The lower lifting link of a pallet truck turns on a cross shaft, and a short pin holds each end of that shaft in the frame. Count from the shaft's end face outward. The shaft has a bush for a 20 mm pin, 25 mm deep; after a 1 mm gap comes a boss from 1 to 19 mm, then a lug from 19 to 29. A 6 mm spring pin runs upright through the boss at 9 mm and must keep the pin from turning or creeping out. The shaft swings 34 degrees in each lift under grease, and loads the pin with 8 kN up or down, or 12 kN if the lift runs against its relief valve. The pin goes in from outside and has to come out that way again. We need 600 a year.

The bush sets the diameter, and its pressure is mild: 12 kN on 20 x 25 mm is 24 MPa. Bending is the sharper limit, because the pin is held at one end only and the 6 mm cross hole lies along the load.

From the bush's middle to that hole is 21.5 mm. Even if the boss took nothing before it, 258 N m on the 380 mm³ left there gives 680 MPa. Structural steel would yield, so I use 42CrMo4 bar, hardened, then ground and hard chromed for the bush, to 19.94 mm over the chrome.

The pin is 64 mm long: 25 in the shaft, 29 across gap, boss and lug, and 10 standing out, so that pliers can draw it once the spring pin is driven through. The cross hole is 30 mm from the outer end and is drilled before hardening. Both ends have a 1 mm chamfer to lead the pin in.

CAD program (CadQuery, mm):

```python
"""Rocker pin. z = 0 is its outer end and z runs inward, so the shaft's end face lies at z = 39; x is upright."""

import cadquery as cq

PIN = 20
PIN_PLAY = 0.06
BUSH_L = 25
SPRING_PIN = 6
BOSS_L = 18
BOSS_PIN_AT = 10
CROSS_SHAFT_HALF = 236
LUG_T = 10
ROCKER_LUG_Y = CROSS_SHAFT_HALF + 1 + BOSS_L
ROCKER_PIN_Y = ROCKER_LUG_Y + LUG_T + 10  # its outer end, which stands out to be drawn

length = ROCKER_PIN_Y - CROSS_SHAFT_HALF + BUSH_L
cross_hole = ROCKER_PIN_Y - ROCKER_LUG_Y + BOSS_PIN_AT

r = (PIN - PIN_PLAY) / 2
spring_pin_hole = (
    cq.Workplane("YZ")
    .center(0, cross_hole)
    .circle(SPRING_PIN / 2)
    .extrude(PIN, both=True)
)

result = (
    cq.Workplane("XY")
    .circle(r)
    .extrude(length)
    .faces("|Z")
    .edges()
    .chamfer(1)
    .cut(spring_pin_hole)
)
```
